We need the chamber that holds glycol between a piston and a rubber diaphragm; yearly need 400. Pressure pulses up to 17 bar.

Measure from the front joint face, x rearward along the axis. At x = 0 a mating chamber bolts on with eight 7/16 bolts on a 267 mm circle, first at 22.5°; its face is flat. Between them goes the diaphragm's rim, 5 mm thick from 113 to 124 mm radius, with a bead 8 mm thick from 118 to 124 mm. Squeeze each by 1 mm. In use the diaphragm swings back to x = 37.5 within 78 mm radius.

At x = 65 an adapter enters with a 149.8 mm spigot, 8 mm long, carrying an O-ring. Four 7/16 studs at ±65.5 mm both ways screw in here, each tightened to 12.7 kN.

The axis is horizontal when installed. The cell must fill without trapped air through a 1 NPT port on top and drain through 1/4 NPT below.

The studs pull directly on threads in this piece while the rim bolts bend its flange, so I use ductile iron rather than grey. It is sand cast with a core, machined and painted.

The inside narrows from 110 to 70 mm radius, which leaves the diaphragm room to swing back. Outside, a cone runs into a square block that carries the studs, tapped 17 mm deep.

Since the mating face is flat, the whole seat for the rubber is cut here: 4 mm deep for the rim and 7 mm for the bead. The bead's groove starts at 116 mm radius, giving the squeezed rubber 2 mm to spread. The rim flange is 18.5 mm thick at the bolts' spot faces, so at least 11.5 mm remains behind the groove.

A cored channel, 12 mm wide, leads air from the crown to the fill port. Its cored roof is 107 mm above the axis, but the crown is at about 109.5 mm and the bevel at the rubber's seat runs up to 113 mm, so the core alone would trap a pocket of air up to 6 mm high. I therefore have a 12 mm end mill, its axis 107 mm above the chamber's, run in from the joint face to x = 30. It lifts the roof to 113 mm all the way from the seat to the port and leaves the upper 14 mm of the port's thread whole. Its edges in the bevel are blunted by hand, as the diaphragm bends over them. Below, a 14 mm gutter gives the drain's drill a level floor to break through. About 10 mm of glycol stays in the bottom after draining.

The part in CadQuery (millimetres):

```python
"""Inner chamber. x runs aft along its axis and z points up; the front joint face, the brief's x = 0, is at x = 52 here."""

import math
import cadquery as cq


class Thread:
    def __init__(self, name, d, pitch, drill):
        self.name, self.d, self.pitch, self.drill = name, d, pitch, drill


UNC_7_16 = Thread("7/16-14", 11.11, 1.814, 9.3)
NPT_1_4 = Thread("1/4 NPT", 13.4, 1.411, 11.35)  # pitch diameter 12.49
NPT_1 = Thread("1 NPT", 33.1, 2.209, 29.9)
CLEAR = {UNC_7_16: 12}
TAPPED = {UNC_7_16: 17, NPT_1_4: 13, NPT_1: 19}  # depth of blind threads
STOCK, SPOT, DRAFT = 2.5, 1.5, 1.5  # castings: machining stock, depth of spot faces, draft
LEAD_IN = 1.5
LEAD_SLOPE = math.tan(math.radians(30))
JOINT_X = 52
RIM_BACK = 70.5
CHAMBER_END = 117
INNER_RIM_R, BOLT_R, BOLT_ANGLES = 144.5, 133.5, [22.5 + 45 * k for k in range(8)]
RIM_BOLTS = [(BOLT_R * math.cos(math.radians(a)), BOLT_R * math.sin(math.radians(a))) for a in BOLT_ANGLES]
SPOT_D = 23
FILL_HOLE = 25
MOUTH_R, THROAT_R, BEAD_R, DIAPHRAGM_R, CLAMP_GAP, BEAD_GAP = 110, 70, 116, 124, 4, 7
CLAMP_R = 113
BLEED_W, BLEED_Z, GUTTER_W, GUTTER_Z = 12, 107, 14, -100
FILL_X = 90
FILL_Z = 127
SUMP_Z = -116
SQUARE = 80
STUD_AT = 65.5
STUDS = [(a * STUD_AT, b * STUD_AT) for a, b in ((1, 1), (-1, 1), (-1, -1), (1, -1))]
BORE = 150
SPIGOT = 8
AFT = (1, 0, 0)
ABOVE = (0, 0, 1)
BELOW = (0, 0, -1)


def across(x):
    """A workplane square to the chamber's axis, facing aft."""
    return cq.Workplane("YZ", origin=(x, 0, 0))


def turned(points):
    """Revolves a profile about the chamber's axis."""
    return cq.Workplane("XY").polyline(points).close().revolve(360, (0, 0, 0), (1, 0, 0))


def tapped(part, thread):
    return part.cboreHole(thread.drill, thread.d, TAPPED[thread], TAPPED[thread] + 3 * thread.pitch)


def boss(z, r):
    root = math.copysign(SQUARE - 5, z)
    end_x = FILL_X + r * math.sin(math.radians(DRAFT))
    end_y = r * math.cos(math.radians(DRAFT))
    return (
        cq.Workplane("XY", origin=(0, 0, root))
        .moveTo(RIM_BACK - 1, -r - 0.6)
        .lineTo(end_x, -end_y)
        .threePointArc((FILL_X + r, 0), (end_x, end_y))
        .lineTo(RIM_BACK - 1, r + 0.6)
        .close()
        .extrude(z - root)
    )


def side_rib(back):
    inner, outer, end = SQUARE - 10, INNER_RIM_R - 3, CHAMBER_END - 1
    return (
        across(back)
        .moveTo((inner + outer) / 2, 0)
        .rect(outer - inner, 2 * 5)
        .workplane(offset=end - back)
        .moveTo((inner + SQUARE) / 2, 0)
        .rect(SQUARE - inner, 2 * 3.5)
        .loft()
    )


def inner_chamber_blank():
    front, back, end = JOINT_X - STOCK, RIM_BACK + SPOT, CHAMBER_END + STOCK
    blank = across(front).circle(INNER_RIM_R).extrude(back - front, taper=DRAFT)
    blank = blank.union(turned([(back, 0), (back, 116), (100, 85), (end, SQUARE - 1), (end, 0)]))
    blank = blank.union(  # carries the tie studs
        across(back)
        .rect(2 * STUD_AT, 2 * STUD_AT)
        .offset2D(SQUARE + 1 - STUD_AT)
        .extrude(end - back, taper=DRAFT)
    )
    for z, r in ((FILL_Z + STOCK, 23.5), (SUMP_Z - STOCK, 12)):  # fill and drain bosses
        blank = blank.union(boss(z, r))
    rib = side_rib(back)  # side ribs
    return blank.union(rib).union(rib.mirror("XZ"))


def inner_chamber_room():
    """The cored glycol cell."""
    front, end = JOINT_X - STOCK, CHAMBER_END + STOCK
    section = (
        cq.Sketch()
        .polygon([(front, 0), (front, MOUTH_R), (66, MOUTH_R - 1), (100, THROAT_R + 3), (end, THROAT_R), (end, 0), (front, 0)])
        .vertices(cq.selectors.BoxSelector((60, 1, -1), (105, MOUTH_R, 1)))
        .fillet(10)
    )
    room = cq.Workplane("XY").placeSketch(section).revolve(360, (0, 0, 0), (1, 0, 0))
    # lets the air out of the cell's crown into the fill port
    bleed = cq.Workplane("XY", origin=(60, 0, THROAT_R)).box(
        FILL_X - 8 - 60, BLEED_W, BLEED_Z - THROAT_R, centered=(False, True, False)
    )
    # leads the glycol to the drain, whose drill breaks out square through its floor
    gutter_start = JOINT_X + GUTTER_W
    gutter = (
        cq.Workplane("XY", origin=((gutter_start + FILL_X) / 2, 0, GUTTER_Z))
        .slot2D(FILL_X - gutter_start + GUTTER_W, GUTTER_W)
        .extrude(-GUTTER_Z)
    )
    return room.union(bleed).union(gutter)


chamber = inner_chamber_blank().cut(inner_chamber_room())

# machines both ends to length
chamber = chamber.intersect(across(JOINT_X).rect(500, 500).extrude(CHAMBER_END - JOINT_X))

# seat of the diaphragm's rim and bead, with a blunted edge that the diaphragm bends over
clamp_x = JOINT_X + CLAMP_GAP
bevel_x = clamp_x + 5 * LEAD_SLOPE
chamber = chamber.cut(
    turned([
        (JOINT_X, 0),
        (JOINT_X, DIAPHRAGM_R),
        (JOINT_X + BEAD_GAP, DIAPHRAGM_R),
        (JOINT_X + BEAD_GAP, BEAD_R),
        (clamp_x, BEAD_R),
        (clamp_x, CLAMP_R),
        (bevel_x, CLAMP_R - 5),
        (bevel_x, 0),
    ])
)

# spigot bore and its lead-in
bore_x = CHAMBER_END - SPIGOT - 1
chamber = chamber.cut(
    turned([
        (bore_x, 0),
        (bore_x, BORE / 2),
        (CHAMBER_END - LEAD_IN, BORE / 2),
        (CHAMBER_END, BORE / 2 + LEAD_IN * LEAD_SLOPE),
        (CHAMBER_END, 0),
    ])
)

chamber = tapped(chamber.copyWorkplane(across(CHAMBER_END)).pushPoints(STUDS), UNC_7_16)
chamber = (
    chamber.copyWorkplane(across(RIM_BACK + 2))
    .pushPoints(RIM_BOLTS)
    .cboreHole(CLEAR[UNC_7_16], SPOT_D, 2, 25)
)

for z, way, thread, d in ((FILL_Z, ABOVE, NPT_1, FILL_HOLE), (SUMP_Z, BELOW, NPT_1_4, NPT_1_4.drill)):
    facing = cq.Workplane(cq.Plane((RIM_BACK + SPOT, 0, z), AFT, way)).box(60, 60, 5, centered=(False, True, False))
    port = cq.Workplane(cq.Plane((FILL_X, 0, z), AFT, way))
    chamber = tapped(chamber.cut(facing).copyWorkplane(port), thread)
    chamber = chamber.copyWorkplane(port).hole(d, abs(z) - 60)

# a 12 mm end mill lifts the bleed's roof to the top of the bevel, where its edges are blunted by hand;
# drawn 0.05 mm over its radius, so that it crosses the bevel's rim rather than grazing it
chamber = chamber.cut(across(JOINT_X).center(0, BLEED_Z).circle(BLEED_W / 2 + 0.05).extrude(FILL_X - 8 - JOINT_X))

result = chamber
```
